When a prosthetic finger bends at the knuckle, this part makes its middle joint curl too. From a fixed 2 mm pin at the knuckle, a second 2 mm pin in the fingertip lies 35.73 mm away, and both ends work in slots 2.5 mm wide with 2.3 mm of room round the first pin's axis. Two hinge pins come close to the line between centres: at full bend a 3 mm pin has its axis 2.44 mm to one side, 4.9 mm from the first end, and with the finger straight a 2.97 mm pin has its axis 2.97 mm to the other side, 3.7 mm from the second end. Tension reaches 760 N, it pushes lightly to open the finger, grease and room air surround it, and the yearly need is 600.

A straight bar 2.6 mm wide would run 0.36 mm into the first hinge pin at full bend. So the link bows 0.8 mm away from that pin at one end and 0.8 mm the opposite way at the other. The gaps become about 0.4 and 0.9 mm.

The bow costs strength. In the 2 × 2.6 mm bar, 760 N gives 146 MPa of tension and 270 MPa of bending, about 416 MPa together. I therefore use 420 stainless, hardened after cutting. It is laser-cut flat from 2 mm sheet, and both eyes are drilled and reamed in one jig so that the centre distance holds.

The eyes are 4.2 mm across, inside the room at the first pin, with 2.05 mm holes that turn freely on the pins. The 2 mm thickness leaves 0.25 mm on each side in the slots.

CAD program (CadQuery, mm):

```python
"""Coupling link."""

import math
import cadquery as cq

FIRST_LENGTH = 35
ANCHOR_R, ANCHOR_ANGLE = 5.5, 55  # the coupling link's pin in the knuckle
LEVER_R, LEVER_ANGLE = 4.75, -52  # its pin in the fingertip
DOWEL_RUN = 2.05
LINK_T, LINK_W, LINK_EYE_R, LINK_BOW = 2, 2.6, 2.1, 0.8


def polar(r, angle, about=(0, 0)):
    return about[0] + r * math.cos(math.radians(angle)), about[1] + r * math.sin(math.radians(angle))


ANCHOR = polar(ANCHOR_R, ANCHOR_ANGLE)
LEVER = polar(LEVER_R, LEVER_ANGLE)
LINK_LENGTH = math.dist(ANCHOR, (FIRST_LENGTH + LEVER[0], LEVER[1]))

spine = [(0, 0), (5, LINK_BOW), (LINK_LENGTH - 4, -LINK_BOW), (LINK_LENGTH, 0)]  # bowed round both pivot pins
pivots = [spine[0], spine[-1]]

link = (
    cq.Workplane("XY")
    .polyline([(x, y - LINK_W / 2) for x, y in spine] + [(x, y + LINK_W / 2) for x, y in spine[::-1]])
    .close()
    .extrude(LINK_T)
)
eyes = cq.Workplane("XY").pushPoints(pivots).circle(LINK_EYE_R).extrude(LINK_T)
bores = cq.Workplane("XY").pushPoints(pivots).circle(DOWEL_RUN / 2).extrude(LINK_T)

result = link.union(eyes).cut(bores)
```
